- Identifies the circuit board of a hard drive: a serial number and a code for a hand scanner.
- Place: a flat area on the board's outer face, 12 x 16 mm, free of parts and screw heads.
- Above it there is 0.9 mm up to the face on which the drive is mounted.
- It must stay on and stay readable for five years at 5 to 60 °C, with cooling air passing over it.
- It lies over circuitry, so it must not conduct.
- 3,000,000 a year, each with its own number.

Polyester film, PET, answers the two hard points: it insulates, and it keeps its size and print in warm air, where paper would yellow and lift. With adhesive on the back it needs nothing else to hold it.

I make it 8.4 x 12.8 mm. That leaves at least 1.6 mm round it in the free area, so it can be placed quickly without reaching a neighbour. The film is 0.1 mm thick, which takes little of the 0.9 mm under the mounting face.

The corners have a radius of 1 mm, because a sharp corner is where a label starts to peel in moving air. A steel-rule die cuts the film; the numbers are printed one by one.

CAD program (CadQuery, mm):

```python
"""Label."""

import cadquery as cq

FOIL_T = 0.1
LABEL = (8.4, 12.8)

result = cq.Workplane("XY").rect(*LABEL).extrude(FOIL_T).edges("|Z").fillet(1)
```
